- Takes the drive from a small motor to the first wheel of a servo's gear train, 5 : 1.
- Sits on a plain 1 mm steel shaft and must hold by itself.
- Mating wheel: 35 teeth, module 0.3, 25° pressure angle, profile shifted by -0.4 of the module, 10.9 mm over its tips, acetal; centres 6.3 mm.
- Heights from the end of the motor's front boss: the wheel's teeth lie at 0.7 to 1.5 mm, and a roof hangs at 1.65 mm. The hole it passes through is 4 mm across.
- Stall torque 3 mN m at 6 V; about 16,000 rpm running free, both ways, greased.
- Our finest gear cutter is module 0.3.
- 200,000 a year.

A ratio of 5 to a 35-tooth wheel means 7 teeth. At 25° a plain gear is undercut below about 11 teeth, so I shift the profile by 0.4 of the module, which thickens the teeth at their feet. The tips come to 2.85 mm and pass the hole easily.

The bore is reamed to 0.985 mm for a press fit on the 1 mm shaft. Only 0.24 mm is left between it and the tooth roots. A plastic ring that thin would creep and slip, so the pinion is free-cutting brass: turned and drilled from bar, reamed, then hobbed on its own bore so that the teeth run true to the shaft.

It is 1.25 mm long for a wheel of 0.8 mm. The spare length lies below the wheel and gives the press fit more grip, while the top stays 0.15 mm under the roof.

The model, in build123d:

```python
"""Motor pinion. Its underside is at z = 0, 0.25 mm above the end of the motor's front boss; the wheel lies toward +X."""

import math
from collections import namedtuple
from build123d import *

Stage = namedtuple("Stage", "module pressure pinion wheel centres shift pinion_tip wheel_tip backlash")
STAGES = [
    Stage(0.3, 25, 7, 35, 6.3, 0.4, 2.85, 10.9, 0.03),  # this pinion and its wheel: 2.9 N between their teeth at stall; module 0.3 is the finest hob
    Stage(0.3, 28, 10, 36, 6.75, 0.45, 3.77, 10.85, 0.045),  # this and the next two are the rest of the train, not used here
    Stage(0.3, 28, 9, 36, 6.75, 0.45, 3.46, 11.2, 0.035),
    Stage(0.5, 27, 9, 21, 7.6, 0.35, 5.74, 11.3, 0.05),
]
BACKLASH = 0.015  # off the teeth of each pinion; its wheel gives the rest of the stage's backlash, most where it is of nylon and swells
PINION_H = 1.25
PINION_BORE = 0.985
UP = (Align.CENTER, Align.CENTER, Align.MIN)


def polar(radius, angle):
    return radius * math.cos(angle), radius * math.sin(angle)


def involute(angle):
    return math.tan(angle) - angle


def involute_gear(stage, teeth, shift, thinning, tip, mating_tip, turn):
    """A spur gear's section with fully round roots below the mating tips' reach; one tooth points at the angle turn."""
    pressure, pitch = math.radians(stage.pressure), 2 * math.pi / teeth
    base = stage.module * teeth / 2 * math.cos(pressure)
    foot = stage.centres - mating_tip / 2
    start = max(base, foot)

    def half_tooth(r):
        thickness = math.pi / 2 + 2 * shift * math.tan(pressure) - thinning / stage.module
        return thickness / teeth + involute(pressure) - involute(math.acos(min(base / r, 1)))

    flank = [start + (tip / 2 - start) * (k / 4) ** 1.5 for k in range(5)]
    edges = []
    for middle in (math.radians(turn) + k * pitch for k in range(teeth)):
        for side in (-1, 1):
            edges.append(Edge.make_spline([polar(r, middle + side * half_tooth(r)) for r in flank]))
            if foot < base:
                edges.append(Edge.make_line(*(polar(r, middle + side * half_tooth(base)) for r in (foot, base))))
        edges.append(Edge.make_three_point_arc(*(polar(tip / 2, middle + side * half_tooth(tip / 2)) for side in (-1, 0, 1))))
        root_from, root_to = middle + half_tooth(start), middle + pitch - half_tooth(start)
        edges.append(Edge.make_tangent_arc(polar(foot, root_from), polar(-1, root_from - math.acos(base / start)), polar(foot, root_to)))
    section = Face(Wire(edges))
    return section if section.normal_at().Z > 0 else -section


def pinion(stage, toward):
    """A stage's pinion, with a gap facing its wheel."""
    return involute_gear(stage, stage.pinion, stage.shift, BACKLASH, stage.pinion_tip, stage.wheel_tip, toward + 180 / stage.pinion)


with BuildPart() as gear:
    extrude(pinion(STAGES[0], 0), PINION_H)
    Cylinder(PINION_BORE / 2, PINION_H, align=UP, mode=Mode.SUBTRACT)

result = gear.part
```
